- Upright edge of a whiteboard's frame, two per board, 40,000 a year. The same section also serves as the bottom rail, where a pen tray hangs from its outer edge.
- Datum: the rail's outer edge (y, inward) and its back (z, forward).
- Panel: 10.5 mm thick, up to 0.5 mm over. Its face is at z 17.3 and its edge at y 12.5, with 0.8 mm of movement each way. Elastic glue, gunned in from behind, holds it.
- Corner connectors: shoulders 900 mm apart. A leg enters each end, 6 mm wide, 45 long, centred on y 7.35, from z 1.2 to 17.5. A 2.9 mm screw enters it from behind, 15 mm from the shoulder.
- Corner covers pass over the ends at z 20.5.
- Tray hook: 4.4 mm wide overall, with a toe 1.3 thick and 2 long pointing forward. A leaning hand puts 7 Nm on it.

One section has to do several jobs along its whole length, so I extrude it in 6063-T6, saw it square at 900 mm and anodise it. Even 1.2 mm walls help it to flow evenly through the die.

The hollow is 6.3 mm wide where the leg enters, 0.15 mm more than the leg on each side. Inward of it lies an 11.4 mm channel, wide enough for the thickest panel. The front band reaches y 41 and hides the panel's edge. The back flange stops at y 31.5, and its last few millimetres flare back by 2 mm, which leads the panel in and gives the glue an open mouth.

The outer edge has a groove 3 mm deep with a 4.8 mm mouth. In front of the mouth a ledge holds the hook's toe. The front bead is rounded to 8 mm. Two 3.4 mm holes in the back wall, 15 mm from the ends, clear the screws.

The part in CadQuery (millimetres):

```python
"""Side rail."""

import cadquery as cq

HEIGHT = 1000
FACE_T, CORE_T, BACK_T = 0.25, 10, 0.15
PANEL_T = FACE_T + CORE_T + BACK_T
RAIL_FACE, BEAD_W, BEAD_R, BEAD_RISE = 41, 12.5, 8, 1.5
RAIL_D, RAIL_WALL, TIP_R = 20, 1.2, 0.4
GROOVE_D, GROOVE_MOUTH, GROOVE_LEDGE = 3, 4.8, 2.4  # in the outer edge; the tray hangs on its ledge
HOLLOW_W = 6.3  # takes the connector's leg
FLANGE_W, FLARE_L, FLARE_DROP = 28, 3.5, 2  # back flange, with a flared mouth that leads the panel in
BED_GAP = 1  # behind the panel: room for a core 0.5 too thick in a channel 0.2 too narrow
THROAT_Y = FLANGE_W + RAIL_WALL / 4
HOLLOW_Y = GROOVE_D + RAIL_WALL
WEB_Y = HOLLOW_Y + HOLLOW_W + RAIL_WALL
LEDGE_Z = RAIL_WALL + GROOVE_MOUTH
BAND_Z = RAIL_D - BEAD_RISE
PANEL_Z = BAND_Z - RAIL_WALL - PANEL_T
SCREW_Y = HOLLOW_Y + HOLLOW_W / 2
SCREW_FROM_END = 15
CLEAR_D = 3.4
RAIL_END = 50
SIDE_RAIL = HEIGHT - 2 * RAIL_END


def frame_screw_x(length):
    return [side * (length / 2 - SCREW_FROM_END) for side in (-1, 1)]


def fillet_corners(body, radius, *points):
    """Round the rail's long edges that pass through these points of its section."""
    long_edges = body.edges("|X")
    edges = [long_edges.edges(cq.selectors.NearestToPointSelector((0, *point))).val() for point in points]
    return body.newObject(edges).fillet(radius)


def rail_profile(length):
    """A hollow bead with a groove in its edge, a flat band in front of the panel and a flared flange behind it."""
    band_back, front, groove_end = BAND_Z - RAIL_WALL, RAIL_D - RAIL_WALL, LEDGE_Z + GROOVE_LEDGE
    flange_front = PANEL_Z - BED_GAP
    flange_back = flange_front - RAIL_WALL
    flare = (FLANGE_W + FLARE_L, flange_back - FLARE_DROP), (FLANGE_W + FLARE_L, flange_front - FLARE_DROP)
    bend = (FLANGE_W - RAIL_WALL / 4, flange_back), (THROAT_Y, flange_front)
    groove = ((0, LEDGE_Z), (RAIL_WALL, LEDGE_Z), (RAIL_WALL, groove_end), (GROOVE_D, groove_end),
              (GROOVE_D, RAIL_WALL), (0, RAIL_WALL))
    outline = ((0, 0), (WEB_Y, 0), (WEB_Y, flange_back), bend[0], *flare, bend[1], (WEB_Y, flange_front),
               (WEB_Y, band_back), (RAIL_FACE, band_back), (RAIL_FACE, BAND_Z))
    hollow = ((RAIL_WALL, groove_end + RAIL_WALL), (HOLLOW_Y, groove_end + RAIL_WALL), (HOLLOW_Y, RAIL_WALL),
              (HOLLOW_Y + HOLLOW_W, RAIL_WALL), (HOLLOW_Y + HOLLOW_W, front))
    body = (
        cq.Workplane("YZ")
        .workplane(offset=-length / 2)
        .polyline([*outline, (BEAD_W, BAND_Z), (BEAD_W, RAIL_D), (0, RAIL_D), *groove])
        .close()
        .polyline([*hollow, (RAIL_WALL, front)])
        .close()
        .extrude(length)
    )
    body = fillet_corners(body, BEAD_R, (0, RAIL_D))
    body = fillet_corners(body, BEAD_R - RAIL_WALL, (RAIL_WALL, front))
    body = fillet_corners(body, RAIL_WALL, (BEAD_W, RAIL_D))
    return fillet_corners(body, TIP_R, *outline, *groove, *hollow)


length = SIDE_RAIL

screw_holes = (
    cq.Workplane("XY")
    .pushPoints([(x, SCREW_Y) for x in frame_screw_x(length)])
    .circle(CLEAR_D / 2)
    .extrude(RAIL_WALL)
)

result = rail_profile(length).cut(screw_holes)
```
